Rear wall of a field robot's equipment bay; 30 a year. Nobody can reach inside once it is shut. Datum: middle of the outer face, level with the floor panel's underside; x right seen from behind, z up.

- Floor: 2 thick, ends at x ±634. Its M5 screws come up at x ±180 and ±540, 18 inside the face; the roof's come down in line. Wall top: z 478.
- Side walls meet it at x ±685 and are welded to it.
- Leg posts slide up and down behind it at x ±640 to ±680, 5 inside the outer face.
- Clear pane 848 × 258, centred at z 345, on foam 24 wide. M5 screws: x 0, ±206, ±412 at z 228 and 462; x ±412 at z 345.
- At z 75: 22 mm stop buttons x ±500, 22 mm sockets x 160 and 300, isolator x −300 (boss 38, M5 screws 30 either side).
- Antenna bracket: M5 at x 570 and 592, z 141; 3 mm lead at x 520, z 171, in a grommet for a 12 hole.

Rain and pushing hands.

With no access from inside, the screws for floor, roof, pane and bracket need threads that stay in the wall. I choose 2 mm 5052 sheet, laser-cut with 6.4 holes for clinch nuts M5: eight in the flanges, twelve round the pane, two for the bracket.

Two flanges, 28 deep, are bent inward at bottom and top. They take the floor and roof screws and stiffen the long edges. They stop at x ±628, inside the floor's ends and 12 short of the leg posts, while the wall runs on to ±685. Small reliefs at the flange ends let the bends form cleanly. Each is cut as a slot 2 × 6 right through the wall, and if they stayed open, rain could run in at the upper two. So after bending, all four are welded shut and ground flush with the face and the edges. The program shows them open, as the laser cuts them.

The window is 800 × 210, which leaves the foam its full 24 mm land all round; its corners are R20. Buttons and sockets get 22.3 holes, the isolator 40 with two 5.5 holes, and the antenna lead 12.

The edges of outline and window are broken 0.3 on both sides, as hands meet them. At 30 a year a laser program and a press brake need no dedicated tool.

The model, in CadQuery:

```python
"""Rear fascia. Its outer face is at y = 0 and +y points into the bay; x and z are the brief's. The constants for controls and antenna count x the other way, so the holes take them with the sign changed"""

import cadquery as cq

BOTH = (-1, 1)
CLEARANCE = {3: 3.4, 4: 4.5, 5: 5.5, 6: 6.6}
CLINCH_HOLE = 6.4  # self-clinching nut M5
EDGE_BREAK = 0.3  # on the cut edges of panels and plates that a hand meets
SHEET, BEND_R = 2, 2
BEND = SHEET + BEND_R
FOAM_W = 24
FOAM_GAP = 2
BRIDGE_H = 482
FRONT_X = 685
ROOF_Z = BRIDGE_H - SHEET
WALL_TOP = ROOF_Z - FOAM_GAP
REAR_WINDOW_X = 400
REAR_WINDOW_Z = (240, 450)
FOOT_X, FOOT_W = 628, 28
FOOT_SCREWS_X, FOOT_SCREW_Y = (-540, -180, 180, 540), 18
PANEL_Z, STOP_X, ISOLATOR_X, CHARGE_X, RELEASE_X = 75, 500, 300, -300, -160
PANEL_HOLE, ISOLATOR_HOLE, ISOLATOR_SCREWS = 22.3, 40, 30  # 22 mm controls to IEC 60947-5-1
SIDE_ANTENNA_X = -696
SIDE_ANTENNA_Z = 141
SIDE_ANTENNA_LEAD = (-520, SIDE_ANTENNA_Z + 30)
BRACKET_REACH = 82
BRACKET_SCREWS = (BRACKET_REACH + 22, BRACKET_REACH + 44)
ENTRY_HOLE = {3: 12, 5: 12, 6: 12, 7: 16, 10: 16}


def slab(xs, ys, zs):
    return (
        cq.Workplane("XY", origin=(min(xs), min(ys), min(zs)))
        .box(abs(xs[1] - xs[0]), abs(ys[1] - ys[0]), abs(zs[1] - zs[0]), centered=False)
    )


def wall_holes(points, d):
    """Drills for the wall, at points in (x, z)."""
    return cq.Workplane("XZ").pushPoints(points).circle(d / 2).extrude(-SHEET)


def fascia_blank():
    """An end wall of the bay, its outer face at y = 0, with a flange each for the floor and the roof. The welds that shut its four bend reliefs aren't drawn"""
    foot = (-FOOT_X, FOOT_X)
    inside = slab(foot, (SHEET, FOOT_W), (2 * SHEET, WALL_TOP - SHEET)).edges("|X and <Y").fillet(BEND_R)
    blank = slab(foot, (0, FOOT_W), (SHEET, WALL_TOP)).edges("|X and <Y").fillet(BEND).cut(inside)
    blank = blank.union(
        slab((-FOOT_X - SHEET, FOOT_X + SHEET), (0, SHEET), (SHEET + BEND + SHEET, WALL_TOP - BEND - SHEET))
    )
    for s in BOTH:
        blank = blank.union(slab((s * (FOOT_X + SHEET), s * FRONT_X), (0, SHEET), (SHEET, WALL_TOP)))
    return blank


def is_cut_edge(edge):
    """Tells the outline and the openings on both sides of the sheet from the edges across its thickness and the limits of the bends."""
    y, length = edge.Center().y, edge.Length()
    if abs(length - SHEET) < 1e-3:
        return min(abs(y), abs(y - SHEET)) < 1e-3
    if abs(length - 2 * FOOT_X) < 1e-3:
        return abs(y - FOOT_W) < 1e-3
    return True


PANE_SCREW_X = REAR_WINDOW_X + FOAM_W / 2
PANE_SCREWS = ([(k * PANE_SCREW_X / 2, z + s * FOAM_W / 2) for k in range(-2, 3) for s, z in zip(BOTH, REAR_WINDOW_Z)]
               + [(s * PANE_SCREW_X, sum(REAR_WINDOW_Z) / 2) for s in BOTH])

rear_window = slab((-REAR_WINDOW_X, REAR_WINDOW_X), (0, SHEET), REAR_WINDOW_Z).edges("|Y").fillet(20)
foot_holes = (
    cq.Workplane("XY", origin=(0, 0, SHEET))
    .pushPoints([(x, FOOT_SCREW_Y) for x in FOOT_SCREWS_X])
    .circle(CLINCH_HOLE / 2)
    .extrude(WALL_TOP)
)

result = (
    fascia_blank()
    .cut(rear_window)
    .edges()
    .filter(is_cut_edge)
    .chamfer(EDGE_BREAK)
    .cut(foot_holes)
    .cut(wall_holes([(-x, PANEL_Z) for x in (-STOP_X, STOP_X, CHARGE_X, RELEASE_X)], PANEL_HOLE))
    .cut(wall_holes([(-ISOLATOR_X, PANEL_Z)], ISOLATOR_HOLE))
    .cut(wall_holes([(-ISOLATOR_X + s * ISOLATOR_SCREWS, PANEL_Z) for s in BOTH], CLEARANCE[5]))
    .cut(wall_holes([(-SIDE_ANTENNA_X - x, SIDE_ANTENNA_Z) for x in BRACKET_SCREWS] + PANE_SCREWS, CLINCH_HOLE))
    .cut(wall_holes([(-SIDE_ANTENNA_LEAD[0], SIDE_ANTENNA_LEAD[1])], ENTRY_HOLE[3]))
)
```
